This part carries a cartridge burner's coupling, needle valve, jet and mixing tube, and leads gas between them at up to 5.3 bar (16 bar proof); 50,000 are needed a year, each under 40 g. Heights count from its lower end: a wheel with an M20 x 1.5 nut thread stops at 7.7 mm; inside, an M14 x 1 core with a 12.4 mm nose and a 10 x 1.5 O-ring at 13.6 mm is tightened against a floor at 15.7 mm; the tube, 15 mm outside with an M14 x 0.5 internal thread, stands at 29.9 mm, and an M5 x 0.5 jet sits at 36.4 mm. The valve spindle lies across at 21.4 mm, and from the upright axis its 3.04 mm needle and 90° cone seat at 2 mm, its 4 x 1.5 O-ring runs from 6.4 to 7.4 mm on a 4 mm groove, a 2.5 x 12 mm stop pin stands at 12.5 mm, 3.5 mm to one side, and its M8 x 0.5 thread starts at 16 mm.

Under 40 g rules out brass: about 11 cm³ weighs 94 g in brass and 30 g in aluminium. I die-cast A380 with 2° of draft and a tapered, cored inlet, then machine threads, bores and sealing faces.

Pressure hardly loads it. Even without the flange round it, the 12.5 mm nose bore would have 2.25 mm of wall, where 16 bar gives 1.6 x 6.25/2.25 = 4.4 MPa. Pores are the danger, so the casting is impregnated.

The 3 mm seat, 6.5 mm gland and M8 thread are bored in one chucking, so the needle meets its seat squarely. The gland squeezes the O-ring by 17%. The thread's 7.5 mm crests let the 7 mm ring pass untouched, and an 18° lead then closes it.

A 1.5 mm bore, slanted at 20.5°, joins the valve chamber to the jet. The body also has a 30 mm flange with two raised lands, and a rear lug.

The part in CadQuery (millimetres):

```python
"""Valve body. Its lower end lies at z = 19.8 (FOOT_Z); take 19.8 from any z for the height above that end."""

import cadquery as cq
from math import cos, hypot, radians, sin, sqrt, tan

HUB_TOP = 27.5
LOCK_D = 20
FLANGE_R, FLANGE_Z, RIM_CREST, SHOULDER_R = 15, 29.7, 33.9, 12
FLANGE_TOP, FLANGE_SLOPE, FLANGE_BLEND, FLANGE_ROUND = 36.5, 8, 1.5, 2
PAD_W, PAD_H, PAD_FLANK = 15, 0.8, 55  # a raised land on each side of the flange
COLUMN_R, RING_R, BODY_TOP = 8.5, 8.3, 49.7
BOSS_TAPER, BOSS_END, BOSS_TOP, VALVE_Z, BELLY_R, BELLY_FLARE = 3.5, 23, 48.5, 41.2, 7.5, 6
REAR_W, REAR_END = 7, 12.5
DIE_DRAFT, CAST_EDGE, CAST_BLEND = 2, 1, 1.6
LOCK_RELIEF = (17.8, 2.5)  # diameter and width
OUTLET_D, OUTLET_PITCH, OUTLET_TOP, OUTLET_RELIEF = 14, 0.5, 56.2, (13.2, 1.5)  # M14 x 0.5
FOOT_Z, STEM_D, STEM_PITCH, STEM_TAP_Z = 19.8, 14, 1, 29.8  # M14 x 1 for the core
NOSE_D, NOSE_Z, STEM_TOP = 12.5, 32, 35.5  # bore for the core's O-ring, and the floor that the core is tightened on
INLET_X, INLET_D, INLET_Z, INLET_TOP, CORE_DRAFT, CORE_ROUND = -2.3, 5.3, 35, 45.5, 3.2, 0.6  # cored inlet passage
SEAT_X, SEAT_D, CHAMBER_D = 2, 3, 6.3  # the seat is reamed
GLAND_X, GLAND_D, GLAND_LEAD_X = 3, 6.5, (8.4, 9.9)  # the O-ring passes thread and pin hole untouched, and is squeezed on an 18 degree lead
VALVE_D = 8
VALVE_PITCH = 0.5
VALVE_TAP_X = 14
PIN_L = 12
PIN_X = 12.5
PIN_Y = 3.5
PIN_TOP, PIN_DRILL_D, PIN_REAM_D = 48.3, 2.3, 2.48  # reamed under size for a press fit
JET_TAP_DEEP, JET_DRILL_D, JET_DRILL_DEEP = 5.8, 4.5, 6.6
RISER_D, RISER_X, RISER_ANGLE, RISER_L = 1.5, -1.25, 20.5, 13.5  # slanted bore from valve to jet
JET_D = 5
VALVE = cq.Plane(origin=(0, 0, VALVE_Z), xDir=(0, 1, 0), normal=(0, 0, -1))  # local y runs along the valve
RISER = cq.Plane(origin=(RISER_X, 0, OUTLET_TOP), xDir=(0, 1, 0), normal=(sin(radians(RISER_ANGLE)), 0, -cos(radians(RISER_ANGLE))))


def slope(angle):
    return tan(radians(angle))


def half_section(*points, rounds=(), plane="XZ"):
    """A face to revolve about the plane's y axis, from (radius, height) points; rounds are (point, radius)."""
    face = cq.Sketch().polygon([*points, points[0]])
    for point, radius in rounds:
        face = face.vertices(cq.selectors.NearestToPointSelector((*point, 0))).fillet(radius).reset()
    return cq.Workplane(plane).placeSketch(face)


def groove(d, z, width, outer):
    """Half section of a ring groove between two diameters, from z upward."""
    return half_section((d / 2, z), (outer / 2, z), (outer / 2, z + width), (d / 2, z + width))


def drilled(d, top, depth):
    """Half section of a hole drilled down from top, with its 118 degree point."""
    return half_section((0, top), (d / 2, top), (d / 2, top - depth), (0, top - depth - d / 2 / slope(59)))


def make_block(end, inset=0):
    """Rear lug, column and side boss in one outline; top and back fall away from the parting plane with draft."""
    r, half, back = COLUMN_R - inset, REAR_W / 2 - inset, inset - REAR_END
    waist, corner = (-sqrt(r**2 - half**2), half), (back + half * slope(DIE_DRAFT), half)
    start = (r * sin(radians(BOSS_TAPER)), r * cos(radians(BOSS_TAPER)))
    block = (
        cq.Workplane("XY", origin=(0, 0, FLANGE_Z + 1))
        .moveTo(*waist)
        .threePointArc((-r * sin(radians(45)), r * cos(radians(45))), start)
        .lineTo(end, start[1] - (end - start[0]) * slope(BOSS_TAPER))
        .lineTo(end, 0)
        .lineTo(back, 0)
        .lineTo(*corner)
        .close()
        .extrude(BODY_TOP - FLANGE_Z)
    )
    block = block.edges("|Z").filter(lambda e: e.Center().x < 0 and e.Center().y > 0.1).fillet(CAST_BLEND)
    above = cq.Workplane("XY", origin=(0, 0, BOSS_TOP)).transformed(rotate=(-DIE_DRAFT, 0, 0)).rect(100, 100).extrude(10)
    block = block.cut(above)
    block = block.faces(">Z").edges().filter(lambda e: e.Center().y > 0.1 and e.Center().x < end - 0.1).fillet(CAST_EDGE)
    return block.mirror("XZ", union=True)


def on_ring(edge):
    """Whether an edge runs around the foot of the ring, where it meets the block."""
    points = [edge.positionAt(t) for t in (0, 0.5, 1)]
    return edge.Center().z < BOSS_TOP + 0.1 and all(abs(hypot(p.x, p.y) - RING_R) < 0.01 for p in points)


def make_body_outside(stock=0):
    """Flange, block and the ring under the tube, as cast; stock is left on the faces that are machined."""
    far, rim, belly = 2 * FLANGE_R, (FLANGE_R, RIM_CREST), (BELLY_R + 0.3, FLANGE_R)

    # The boss is round underneath, and flares into the flange
    cutter = half_section(
        belly,
        (BELLY_R, BOSS_END + 1),
        (far, BOSS_END + 1),
        (far, FLANGE_R - BELLY_FLARE),
        (BELLY_R + BELLY_FLARE, FLANGE_R - BELLY_FLARE),
        rounds=[(belly, 3)],
        plane=VALVE,
    ).revolve(180, (0, 0, 0), (0, -1, 0))
    ring = cq.Workplane("XY", origin=(0, 0, VALVE_Z)).circle(RING_R).extrude(BODY_TOP + stock - VALVE_Z)
    bossed = make_block(BOSS_END + stock).cut(cutter).union(ring)
    bossed = bossed.edges().filter(on_ring).fillet(CAST_EDGE)

    # It slopes, blends into the block and is trimmed to a rounded rim
    flange = (
        half_section((0, FLANGE_Z), (far, FLANGE_Z), (far, FLANGE_TOP - far * slope(FLANGE_SLOPE)), (0, FLANGE_TOP))
        .revolve()
        .union(make_block(BOSS_END, inset=0.05))
    )
    flange = flange.edges(
        cq.selectors.BoxSelector((-far, -far, RIM_CREST - 1), (BOSS_END - 0.1, far, FLANGE_TOP))
    ).fillet(FLANGE_BLEND)
    flange = flange.intersect(
        half_section(
            (0, FLANGE_Z), (FLANGE_R, FLANGE_Z), rim, (0, RIM_CREST + FLANGE_R), rounds=[(rim, FLANGE_ROUND)]
        ).revolve()
    )

    # The lands follow the flange's shape
    height = FLANGE_TOP - FLANGE_Z
    top_w = PAD_W - 2 * height / slope(PAD_FLANK)
    lands = (
        cq.Workplane("XZ", origin=(0, 0, FLANGE_Z + 2))
        .polyline([(-PAD_W / 2, 0), (PAD_W / 2, 0), (top_w / 2, height), (-top_w / 2, height)])
        .close()
        .extrude(far, both=True)
        .intersect(flange.translate((0, 0, PAD_H)))
    )
    return lands.union(flange).union(bossed)


def make_inlet():
    """The cored passage that rises from the core to the seat."""
    return (
        cq.Workplane("XY", origin=(INLET_X, 0, INLET_Z))
        .circle(INLET_D / 2)
        .extrude(INLET_TOP - INLET_Z, taper=CORE_DRAFT)
        .faces(">Z")
        .edges()
        .fillet(CORE_ROUND)
    )


BODY_FOOT = [(LOCK_D / 2 - 1, FOOT_Z), (LOCK_D / 2, FOOT_Z + 1), (LOCK_D / 2, HUB_TOP), (SHOULDER_R, HUB_TOP), (SHOULDER_R, FLANGE_Z)]
BODY_OUTLET = [(OUTLET_D / 2 - OUTLET_PITCH, OUTLET_TOP), (OUTLET_D / 2, OUTLET_TOP - OUTLET_PITCH), (OUTLET_D / 2, BODY_TOP)]
BODY_BORE = [(STEM_D / 2 + 0.2, FOOT_Z), ((STEM_D - STEM_PITCH) / 2, FOOT_Z + 0.7), ((STEM_D - STEM_PITCH) / 2, NOSE_Z - 0.7), (NOSE_D / 2, NOSE_Z), (NOSE_D / 2, STEM_TOP)]
CREST_R = (VALVE_D - VALVE_PITCH) / 2
VALVE_BORE = [(CREST_R + VALVE_PITCH, BOSS_END), (CREST_R, BOSS_END - VALVE_PITCH), (CREST_R, GLAND_LEAD_X[1]), (GLAND_D / 2, GLAND_LEAD_X[0]), (GLAND_D / 2, GLAND_X)]

body = make_body_outside()

# Thread for the wheel, and the outlet that takes the tube
body = body.union(half_section((0, FOOT_Z), *BODY_FOOT, (0, FLANGE_Z)).revolve())
body = body.cut(groove(LOCK_RELIEF[0], HUB_TOP - LOCK_RELIEF[1], LOCK_RELIEF[1], LOCK_D + 1).revolve())
body = body.union(half_section((0, OUTLET_TOP), *BODY_OUTLET, (0, BODY_TOP)).revolve())
body = body.cut(groove(OUTLET_RELIEF[0], BODY_TOP, OUTLET_RELIEF[1], OUTLET_D + 1).revolve())

# Inlet
body = body.cut(half_section((0, FOOT_Z), *BODY_BORE, (0, STEM_TOP)).revolve())
body = body.cut(cq.Workplane("XY", origin=(0, 0, FOOT_Z)).circle(STEM_D / 2).extrude(STEM_TAP_Z - FOOT_Z))
body = body.cut(make_inlet())

# Valve: seat, chamber, gland, thread, and the stop pin's hole
for d, x in ((SEAT_D, INLET_X), (CHAMBER_D, SEAT_X), (VALVE_D, VALVE_TAP_X)):
    body = body.cut(cq.Workplane("YZ", origin=(x, 0, VALVE_Z)).circle(d / 2).extrude(BOSS_END - x))
body = body.cut(half_section((0, BOSS_END), *VALVE_BORE, (0, GLAND_X), plane=VALVE).revolve())
pin = cq.Workplane("XY", origin=(PIN_X, PIN_Y, BOSS_TOP))
body = body.cut(pin.circle(PIN_REAM_D / 2).extrude(-(BOSS_TOP - PIN_TOP + PIN_L)))
pin = cq.Workplane("XY", origin=(PIN_X, PIN_Y, BOSS_TOP))
body = body.cut(pin.circle(PIN_DRILL_D / 2).extrude(-(BOSS_TOP - PIN_TOP + PIN_L + 0.5)))

# Jet pocket and riser
body = body.cut(drilled(JET_DRILL_D, OUTLET_TOP, JET_DRILL_DEEP).revolve())
body = body.cut(cq.Workplane("XY", origin=(0, 0, OUTLET_TOP)).circle(JET_D / 2).extrude(-JET_TAP_DEEP))
body = body.cut(cq.Workplane(RISER).circle(RISER_D / 2).extrude(RISER_L))

result = body
```
